A toothed belt drives a robot carriage along a rail, and this part holds the belt's free pulley at the far end and lets a technician tension the belt. Measure from the inner face of the rail's end plate. The pulley's axis lies level, 41 mm in, when the belt is new, and must be able to move 5 mm toward the plate. The pulley is 31 mm wide over its flanges and 43 mm in diameter, and runs on a fixed 8 mm pin, 45 mm long.

At the axis's height the plate has two countersunk M5 holes, 8 mm to each side of the centreline. On the centreline, 8 mm above and below, it has two M4 jack screws that push inward. The belt pulls with up to 700 N. The guide rails leave 69 mm between them, but on one side the carriage's stop block, from 22.5 to 42.5 mm in, stands only 23.5 mm from the centreline. We need 20 a year.

The pulley needs support on both sides, so the part is a U: 48 mm long, 46 wide and 24 high, milled from 6061 and anodised. Its slot is 32 mm wide, which leaves the pulley 0.5 mm on each side, and its corners have a 4.5 mm radius for the cutter. The pulley stands out above and below, so the fork needs no height for it. At 46 mm wide, the fork passes the stop block with 0.5 mm to spare.

The back is 9 mm thick and tapped M5 right through. It starts 5 mm from the end plate: the two screws draw it back to tension the belt, and the jack screws then push against it and lock it. At the screws the back bends under 350 N × 11.5 mm. With the hole taken off, 19 × 9² / 6 = 256 mm³, so the stress is 16 MPa.

The cheeks are 7 mm thick. The pin presses on each with 350 / (8 × 7) = 6 MPa. Its bore is 7.98 mm, so the pin is held by a press fit, and a lead-in on one side starts it.

The model, in build123d:

```python
"""Idler fork. x = 0 is the rail's middle and z = 0 its underside: the end plate's inner face is at x = -728, +X points away from it, and the pulley's axis is at x = -687, z = 38."""

import math
from typing import NamedTuple
from build123d import *

X, Y, Z = Vector(1, 0, 0), Vector(0, 1, 0), Vector(0, 0, 1)
CUT = Mode.SUBTRACT
LEAD_IN = 0.4
SLIP = 0.02
DRIVEN = 0.02
PITCH = {3: 0.5, 4: 0.7, 5: 0.8, 6: 1, 8: 1.25, 10: 1.5, 16: 1}
TAP_DRILL = {3: 2.5, 4: 3.3, 5: 4.2, 6: 5, 8: 6.8, 10: 8.5, 16: 15}
CAP = "ISO4762"
SUNK = "ISO10642"


class Screws(NamedTuple):
    """A set of like screws: their heads bear at the spots, and they pass grip of metal along way before their thread holds."""
    m: float
    length: float
    way: Vector
    spots: list
    grip: float
    head: str = CAP
    sink: float = 0

    def moved(self, place):
        return self._replace(way=turned(place, self.way), spots=[point(place, p) for p in self.spots])

    def seen_from(self, place):
        return self.moved(place.inverse())

    def along(self, distance):
        return [Vector(p) + self.way * distance for p in self.spots]

    @property
    def tight(self):
        """The hole that holds a dowel."""
        return round(self.m - DRIVEN, 3)

    @property
    def easy(self):
        """The hole that a dowel slides into."""
        return round(self.m + SLIP, 3)

    def reversed(self, more, length):
        """Screws in the same holes, from the far side of so much more metal."""
        return self._replace(length=length, way=-self.way, spots=self.along(self.grip + more), grip=self.grip + more)


def point(place, p):
    return (place * Pos(Vector(p))).position


def turned(place, way):
    return point(place, way) - place.position


def grid(xs, ys, zs):
    return [(x, y, z) for x in xs for y in ys for z in zs]


def pair(half, middle=0):
    return [middle - half, middle + half]


def polar(r, degrees):
    return r * math.cos(math.radians(degrees)), r * math.sin(math.radians(degrees))


RAIL_HALF = 728
CAP_T = 8
RAIL_END = RAIL_HALF + CAP_T
BELT_Z = 38
IDLER_X = -687
FORK_GAP = 5
FORK_SCREWS = Screws(5, 20, X, grid([-RAIL_END], pair(8), [BELT_Z]), CAP_T + FORK_GAP, SUNK)  # they draw the belt tight, and the jack screws lock them


def sketch_plane(axis, at):
    """Sketches across X have (y, z), across Y (x, z), across Z (x, y)."""
    return Plane.YZ.offset(at) if axis is X else Plane.XZ.offset(-at) if axis is Y else Plane.XY.offset(at)


def outline(corners, eyes=(), blend=4):
    """A flat outline through corners (u, v) or (u, v, radius), joined to round eyes (u, v, radius) by blends."""
    with BuildSketch() as flat:
        area = sum(a[0] * b[1] - b[0] * a[1] for a, b in zip(corners, corners[1:] + corners[:1]))
        Polygon(*[c[:2] for c in (corners if area > 0 else corners[::-1])], align=None)
        for u, v, *r in corners:
            if r and r[0]:
                fillet(flat.vertices().sort_by_distance((u, v, 0))[0], r[0])
        for u, v, r in eyes:
            with Locations((u, v)):
                Circle(r)
        if eyes:
            face = flat.face()
            fillet([v for v in flat.vertices() if sum(face.is_inside(Vector(v) + Vector(*polar(0.1, a + 1))) for a in range(0, 360, 10)) > 19], blend)
    return flat.sketch


def box(u0, u1, v0, v1, r=0):
    return [(u0, v0, r), (u1, v0, r), (u1, v1, r), (u0, v1, r)]


def prism(corners, axis, low, high, eyes=(), blend=4, mode=Mode.ADD):
    extrude(sketch_plane(axis, low) * outline(corners, eyes, blend), amount=high - low, dir=axis, mode=mode)


def block(xs, ys, zs, r=0, mode=Mode.ADD):
    prism(box(*sorted(xs), *sorted(ys), r), Z, *sorted(zs), mode=mode)


def facing(spots, way):
    return [Location(Plane(origin=p, z_dir=-way)) for p in spots]


def rod(spots, way, d, length, mode=Mode.ADD):
    with Locations(*facing(spots, way)):
        Cylinder(d / 2, length, align=(Align.CENTER, Align.CENTER, Align.MAX), mode=mode)


def drill(spots, way, d, depth):
    rod(spots, way, d, depth, CUT)


def tap(spots, way, m, depth, through=False):
    drill(spots, way, m, depth)
    if not through:
        drill(spots, way, TAP_DRILL[m], depth + 3 * PITCH[m])


def thread(*sets, through=0):
    """The tapped holes that screws go into: blind, or through so much metal."""
    for s in sets:
        tap(s.along(s.grip), s.way, s.m, through or math.ceil(s.length - s.grip + 1.5 * PITCH[s.m]), bool(through))


def seat(spots, way, d, depth, lead_in=LEAD_IN):
    """A bore that something fits into, with its lead-in."""
    drill(spots, way, d, depth)
    with Locations(*facing(spots, way)):
        Cone(d / 2, d / 2 + lead_in, lead_in, align=(Align.CENTER, Align.CENTER, Align.MAX), mode=CUT)


with BuildPart() as fork:
    block((FORK_GAP - RAIL_HALF, IDLER_X + 12), pair(23), pair(12, BELT_Z))
    block((FORK_GAP - RAIL_HALF + 9, IDLER_X + 30), pair(16), pair(12, BELT_Z), 4.5, CUT)
    seat([(IDLER_X, -23, BELT_Z)], Y, 8 - DRIVEN, 46)
    thread(FORK_SCREWS, through=9)

result = fork.part
```
